At the top of a panelboard's breaker stack, three copper bars end in the feeder lugs. This part supports and insulates them. In mm: x from the middle, y up from the stack's end, z from the earthed rails.

- Bars 36 x 3 at x 0 and ±56, undersides at z 12, ending at y 130. In a fault they push sideways with 1 kN a metre.
- Lugs 20 wide, y 73 to 113; their set screws reach z 54. Nuts hang 4.3 below the bars at y 82.
- Part the phases, so that a stray strand can't cross.
- A live 4.2 screw holds each bar at y 121, its tip at z 2. Enclose it.
- A barrier rests at z 34.7, up to y 27. Its screws, at y 14 over each bar, end at z 24 and stay dead. The bars have 9.5 holes there.
- A sleeved strap, 20 wide, crosses at y 52.5, underside at z 31.
- Rail screws: 10-32, x ±96, y 106.
- Flame-retardant; 4,000 a year.

Holding three live bars apart, with many heights to meet, suits one moulding in flame-retardant PBT with 30% glass.

Each bar lies on cross ribs between two walls, 2 mm thick. In a fault a wall takes 1 N per mm, 11 mm above the floor: 1 x 11 / (1.9² / 6) = 18 MPa at its root, which this material carries easily. The ribs leave room for the nuts at y 82.

Four barriers stand between and outside the lugs. They are 62 mm high, 8 mm above the set screws, and run 29 mm past the lugs' mouths. They are 3.4 mm thick at the root, because 1 degree of draft a side leaves only 1.2 mm at the top. Notches in them carry the strap.

Posts of 9.2 mm rise through the bars' holes to the barrier. Its screws bite there and end 9 mm above the copper, so they stay dead. The live screws go into blind bosses that reach 2 mm below the floor and shut in their tips.

The part in FreeCAD (millimetres):

```python
"""Lug base. Carries the main lugs between four barriers, which are notched for the neutral strap. Origin: middle of the breaker stack's end, on the underside."""

import math
import FreeCAD as App
import Part
from FreeCAD import Vector

CLEAR_10 = 5.4
PILOT = 3.3
DRAFT = 1
FINE_DRAFT = 0.6
ROOT_R = 0.8
TALL_ROOT_R = 0.9
TRIM_T = 2
BOX_W = 508
BOX_D = 146
BOX_T = 1.5
CLIP_T = 0.6
BACK_Z = -TRIM_T - CLIP_T - BOX_D
FRONT_T = 1.5
FRONT_Z = -32
RAIL_H = 18
RAIL_Z = BACK_Z + BOX_T + RAIL_H
BRACKET_H = FRONT_Z - FRONT_T - RAIL_Z
MODULE_PLAY = 0.3
BREAKER_H = 56
BREAKER_PLAY = 0.6
SEAT_Z = BRACKET_H - BREAKER_H - BREAKER_PLAY
BAR_W, BAR_T, BAR_PITCH, BAR_Z = 36, 3, 56, 12  # the height gives 31.8 of creepage through the troughs between them (UL 67)
BAR_XS, BAR_TOP = (-BAR_PITCH, 0, BAR_PITCH), BAR_Z + BAR_T
CLAMP_SCREW = 14
CLAMP_POST_D = 9.2
CLAMP_POST_CORE = 5
CLAMP_PILOT_L = 13
HEAD_SCREW = 121
BAR_PLAY = 0.2
LUG_AT = 82
STRAP_AT = 52.5
STRAP_W = 19
STRAP_HIGH = 31.5
STRAP_PLAY = 0.8
SLEEVE_T = 0.5
BASE_HALF = 90
FLOOR = 2.5
WALL = 2
RIB = 1.8
RIM_T = 3
TALL_WALL = 3.4
BASE_EAR = (14, 8, 2)
BASE_SCREW_X = BASE_HALF + 6
BOSS_D = 8.8
LUG_BASE_L, LUG_BASE_EAR, LUG_BASE_RIBS = 142, 106, (4, CLAMP_SCREW, 36, 70, 94, 109)
LUG_BARRIER_AT, LUG_BARRIER_H, LUG_BARRIER_CORNER = 30, 62, 16
SEAT_PAD = (12, 3.5, 2)
DECK_T, DECK_TOP = 2.3, SEAT_Z - SEAT_PAD[2]
DECK_Z = DECK_TOP - DECK_T
CLAMP_L = 27


def prism(points, way):
    return Part.Face(Part.makePolygon(points + points[:1])).extrude(way)


def drafted(d, places, z0, z1, draft=DRAFT):
    """Moulded bosses or pockets that have the diameter d at z0 and narrow toward z1."""
    h = abs(z1 - z0)
    r = d / 2
    return [Part.makeCone(r, r - h * math.tan(math.radians(draft)), h, Vector(x, y, z0), Vector(0, 0, z1 - z0))
            for x, y in places]


def cored(d, places, z0, z1):
    """Moulded holes that have the diameter d at z0 and widen toward z1."""
    return drafted(d, places, z0, z1, -FINE_DRAFT)


def wall(x0, x1, y0, y1, top, draft=DRAFT):
    x0, x1 = sorted((x0, x1))
    d = top * math.tan(math.radians(draft))
    # a wedge narrows along y, so it is made lying down and then stood up
    wedge = Part.makeWedge(x0, 0, -y1, -y1 + d, x0 + d, x1, top, -y0, -y0 - d, x1 - d)
    return wedge.rotated(Vector(0, 0, 0), Vector(1, 0, 0), 90)


def rib_across(y, x0, x1, top, t=RIB, draft=DRAFT):
    return wall(x0, x1, y - t / 2, y + t / 2, top, draft)


def rib_along(x, y0, y1, top, t=RIB, draft=DRAFT):
    return wall(x - t / 2, x + t / 2, y0, y1, top, draft)


def inside_corners(solid):
    """The edges along which walls, ribs and bosses meet each other or the floor."""
    corners = []
    for edge in solid.Edges:
        middle = edge.valueAt((edge.FirstParameter + edge.LastParameter) / 2)
        n = [face.normalAt(*face.Surface.parameter(middle)) for face in solid.ancestorsOfType(edge, Part.Face)]
        if n[0].dot(n[-1]) < 0.9 and solid.isInside(middle + (n[0] - n[-1]) * 0.05, 1e-6, False):
            corners.append(edge)
    return corners


def pair(x, y):
    return [(-x, y), (x, y)]


def eared_plate(half, y0, y1, ear_y, t, draft=DRAFT):
    reach, ear_half, r = BASE_EAR
    d = t * math.tan(math.radians(draft))
    x, y = half + reach, ear_half
    cx, cy = x - r, y - r  # the centres of the ears' corners
    parts = [
        wall(-half, half, y0, y1, t, draft),
        prism([Vector(-x, ear_y - cy, 0), Vector(x, ear_y - cy, 0), Vector(x - d, ear_y - cy, t), Vector(-x + d, ear_y - cy, t)],
              Vector(0, 2 * cy, 0)),
        prism([Vector(-cx, ear_y - y, 0), Vector(-cx, ear_y + y, 0), Vector(-cx, ear_y + y - d, t), Vector(-cx, ear_y - y + d, t)],
              Vector(2 * cx, 0, 0)),
    ]
    for sx, sy, turn in ((1, 1, 0), (-1, 1, 90), (-1, -1, 180), (1, -1, 270)):
        centre = Vector(sx * cx, ear_y + sy * cy, 0)
        corner = Part.makeCone(r, r - d, t, centre, Vector(0, 0, 1), 90)
        parts.append(corner.rotated(centre, Vector(0, 0, 1), turn))
    return parts


def tray(half, y0, y1, rims_end, bars_end, rib_ys, ear_y):
    """Floor with two ears, rims that carry the end barrier, a pair of walls for each bar and ribs that hold the bars off the floor."""
    edge = BAR_W / 2 + BAR_PLAY + WALL / 2
    parts = eared_plate(half, y0, y1, ear_y, FLOOR)
    for s in (-1, 1):
        parts.append(wall(s * (half - RIM_T), s * half, y0, rims_end, DECK_Z))
        for x in BAR_XS:
            parts.append(rib_along(x + s * edge, y0, bars_end, BAR_TOP, WALL))
    for x in BAR_XS:
        for y in rib_ys:
            parts.append(rib_across(y, x - edge, x + edge, BAR_Z))
    return parts


CLAMP_POSTS = [(x, CLAMP_SCREW) for x in BAR_XS]
LUG_BASE_SCREWS = [(x, HEAD_SCREW) for x in BAR_XS]


def bar_bosses(places):
    """They reach on below the floor, to shut in the tips of the live screws."""
    return drafted(BOSS_D, places, 0, BAR_Z) + drafted(BOSS_D, places, 0, -WALL)


def blind_holes(places):
    return [hole.makeFillet(ROOT_R, [e for e in hole.Edges if e.BoundBox.ZMax < 0.01])
            for hole in cored(PILOT, places, 0, BAR_Z)]


def clamp_posts():
    """They rise through the bars up to the end barrier, so that its screws stay dead."""
    return drafted(CLAMP_POST_D, CLAMP_POSTS, 0, DECK_Z, FINE_DRAFT)


def post_cores():
    """The hollows in the clamp posts, from below up to the screws' pilot holes."""
    return drafted(CLAMP_POST_CORE, CLAMP_POSTS, 0, DECK_Z - CLAMP_PILOT_L, FINE_DRAFT)


def strap_notch(width, floor, top):
    half = width / 2 + STRAP_PLAY
    wide = half + (top - floor) * math.tan(math.radians(DRAFT))
    return prism([Vector(-BOX_W / 2, STRAP_AT + y, z) for y, z in ((half, floor), (wide, top), (-wide, top), (-half, floor))],
                 Vector(BOX_W, 0, 0))


holes = blind_holes(LUG_BASE_SCREWS) + post_cores()

parts = tray(BASE_HALF, MODULE_PLAY, LUG_BASE_L, CLAMP_L, LUG_BASE_L, LUG_BASE_RIBS, LUG_BASE_EAR)
for k in (-3, -1, 1, 3):
    parts.append(rib_along(k * BAR_PITCH / 2, LUG_BARRIER_AT, LUG_AT, STRAP_HIGH + BAR_T + SLEEVE_T, TALL_WALL))
    barrier = rib_along(k * BAR_PITCH / 2, STRAP_AT, LUG_BASE_L, LUG_BARRIER_H, TALL_WALL)
    top_end = [e for e in barrier.Edges if e.CenterOfMass.z > LUG_BARRIER_H - 0.01 and e.CenterOfMass.y > LUG_BASE_L - 2]
    parts.append(barrier.makeChamfer(LUG_BARRIER_CORNER, top_end))
base = parts[0].multiFuse(parts[1:]).removeSplitter()
base = base.cut(strap_notch(STRAP_W + 2 * SLEEVE_T, STRAP_HIGH - SLEEVE_T, LUG_BARRIER_H))
base = base.multiFuse(bar_bosses(LUG_BASE_SCREWS) + clamp_posts())
base = base.cut(cored(CLEAR_10, pair(BASE_SCREW_X, LUG_BASE_EAR), 0, FLOOR)).removeSplitter()
base = base.Solids[0]
base = base.makeFillet(TALL_ROOT_R, inside_corners(base))
base = base.cut(holes)
base = base.cut(cored(PILOT, CLAMP_POSTS, DECK_Z - CLAMP_PILOT_L, DECK_Z))

result = base
Part.show(result)
```
